A small hydraulic leg steadies the tail of a model truck. We need its piston rod, 600 a year.

The ram has a 6 mm bore, 22.5 mm stroke and 4 MPa of oil, so it pushes with 113 N. Its piston is 5 mm long with an M2.5 thread right through. At the end of the stroke the piston stops against the head. From that stop to the head's outer face is 9.8 mm, and a nut-shaped gland stands out 4.7 mm further. The gland's guide hole is 4.05 mm and the O-ring in the head suits a 4 mm rod. The foot has an M3 thread 4.8 mm deep and mustn't touch the gland with the leg fully in. Road dirt and water reach the rod.

The seal runs directly on this rod and the rod gets wet, so I turn it from 303 stainless and grind it to 4 mm after both ends are threaded.

Its plain length follows from the ram: 22.5 mm of stroke, 9.8 mm through the head and 5.5 mm beyond, 37.8 mm in all. The last figure leaves 0.8 mm between foot and gland when the leg is in.

The piston end is an M2.5 stub 4.5 mm long, which stays inside the 5 mm piston. Pushing, the piston bears on the rod's shoulder: 113 N on 7.7 mm² is 15 MPa. Pulling, the ram gives 63 N, which the thread's 1.87 mm relief takes at 23 MPa.

The other end is an M3 stub 4 mm long for the foot. Both stubs have a relief at the shoulder, so piston and foot screw up tight against it.

CAD program (FreeCAD, mm):

```python
"""Rear leg rod."""

import math
import FreeCAD as App
import Part
from FreeCAD import Vector

PITCH = {1.6: 0.35, 2: 0.4, 2.5: 0.45, 3: 0.5, 4: 0.7}  # ISO metric coarse
LEG_ROD = 4
REAR_STROKE = 22.5
HEAD_L = 12.8
HEAD_SOCKET = 3
STUB_L = 4.5
FOOT_THREAD = 4
LEG_ROD_TIP = 5.5
HEAD_FLOOR = HEAD_SOCKET - HEAD_L


def section(points):
    """Half the section (r, z) of a round piece."""
    corners = [Vector(r, 0, z) for r, z in points]
    return Part.Face(Part.makePolygon(corners + corners[:1]))


def stub(m, start, length):
    """A threaded end with its relief, from the shoulder at start to the tip."""
    way, root = math.copysign(1, length), m / 2 - 0.7 * PITCH[m]
    tip = start + length
    return [(root, start), (root, start + 0.9 * way), (m / 2, start + 0.9 * way),
            (m / 2, tip - 0.3 * way), (m / 2 - 0.3, tip), (0, tip)]


REAR_ROD_L = REAR_STROKE - HEAD_FLOOR + LEG_ROD_TIP
d = LEG_ROD
length = REAR_ROD_L
end = stub(3, REAR_ROD_L, FOOT_THREAD)

profile = section([*stub(2.5, 0, -STUB_L)[::-1], (d / 2, 0), (d / 2, length - 0.3), (d / 2 - 0.3, length), *end])
rod = profile.revolve(Vector(0, 0, 0), Vector(0, 0, 1), 360)

result = rod
Part.show(result)
```
